A spraying drone's avionics sit under a screwed canopy, which is lifted for service. This part seals the canopy to the housing's rim against rain and hosing, to IP65.

Interfaces, in mm, x forward, y from the centreline:
- Rim outline: (92, ±163), (208, ±166), (340, ±114), (374, 0), closed straight across at x = 92.
- The rim is level up to x = 208, climbs 66 by x = 340, then is level again.
- Along x = 92 the rim is only the top of the housing's wall, 3.1 wide, except round the two bosses there. Elsewhere it is about 5 wide or more.
- The canopy's edge is 2.5 thick and follows the outline. Screwed down, it stops 2.6 above the rim.
- Eight screw bosses, about 7 across, stand through the rim at (99.5, ±50), (112, ±156.5), (195, ±159) and (347, ±55).
- The seal must stay on the housing when the canopy comes off.
- Farm chemicals, 0 to 40 °C.
- 3,000 a year.

Eight small screws in plastic can't squeeze solid rubber evenly, so the seal is closed-cell foam. At 4 mm free height and 2.6 mm fitted, it is compressed by 35%.

The band is 5.7 mm wide, set 0.3 mm inside the rim's outline. The canopy's 2.5 mm edge so lands wholly on foam, apart from that margin, with room inward for misplacement. Along x = 92 the rim is narrower than the band, whose inner 2.9 mm overhangs it. The rim still backs the canopy's whole edge there, but with only 0.5 mm to spare.

An eye 13.4 mm across surrounds each boss, with a 7.2 mm hole. The eyes locate the band, and keep water that runs down the screws out of the housing.

The rim climbs at about 27° between two bends. A flat-cut ring would have to be forced round them, so the band is compression moulded to the rim's shape. It lies there without strain while its underside is glued down.

CAD program (build123d, mm):

```python
"""Canopy gasket."""

import math
from build123d import *

CUT = Mode.SUBTRACT
UP = (Align.CENTER, Align.CENTER, Align.MIN)
Z = Vector(0, 0, 1)
BOTH = (1, -1)
FLOOR_Z = 585
FRONT_X = 92
FRONT_SEAM = [(0, 676), (208, 676), (340, 742), (500, 742)]  # x, z of the joint under the canopy
FRONT_RIM = [(FRONT_X, 0), (FRONT_X, 163), (208, 166), (340, 114), (374, 0)]
GASKET_T = 4
GASKET_W = 6
FLUTE_SCREW = (99.5, 50)
CANOPY_SCREWS = [(x, side * y) for x, y in (FLUTE_SCREW, (112, 156.5), (195, 159), (347, 55)) for side in BOTH]


def tan(degrees):
    return math.tan(math.radians(degrees))


def peg(at, way, d, length, draft=0.0, mode=Mode.ADD):
    """A round boss or hole from a point along a direction; it narrows by the draft angle."""
    with Locations(Plane(Vector(at), z_dir=way)):
        if draft:
            Cone(d / 2, d / 2 - length * tan(draft), length, align=UP, mode=mode)
        else:
            Cylinder(d / 2, length, align=UP, mode=mode)


def outline(plane, points, radius=0, inset=0):
    with BuildSketch(plane) as sketch:
        Polygon(*points, align=None)
        if inset:
            offset(amount=-inset, kind=Kind.INTERSECTION)
        if radius:
            fillet(sketch.vertices(), radius)
    return sketch.sketch


def prism(plane, points, length, radius=0, inset=0, mode=Mode.ADD):
    extrude(outline(plane, points, radius, inset), length, dir=plane.z_dir, mode=mode)


def level(x, y, z):
    return Plane((x, y, z))


def mirrored(half):
    return half + [(x, -y) for x, y in reversed(half) if y]


def above(seam, lift=0.0):
    """All that lies over the joint between a housing and its cover."""
    with BuildPart() as room:
        prism(Plane.XZ.offset(-900), [(-1200, seam[0][1] + lift), *[(x, z + lift) for x, z in seam[:-1]], (seam[-1][0], seam[-1][1] + lift),
                                      (1200, seam[-1][1] + lift), (1200, 1500), (-1200, 1500)], 1800)
    return room.part


seam = FRONT_SEAM
edge = mirrored(FRONT_RIM[1:])
screws = CANOPY_SCREWS

with BuildPart() as piece:
    prism(level(0, 0, FLOOR_Z), edge, 200, inset=0.3)
    prism(level(0, 0, FLOOR_Z), edge, 200, inset=GASKET_W, mode=CUT)
    for x, y in screws:
        peg((x, y, FLOOR_Z), Z, 13.4, 200)
        peg((x, y, FLOOR_Z), Z, 7.2, 200, mode=CUT)
    add(above(seam), mode=Mode.INTERSECT)
    add(above(seam, GASKET_T), mode=CUT)

result = piece.part
```
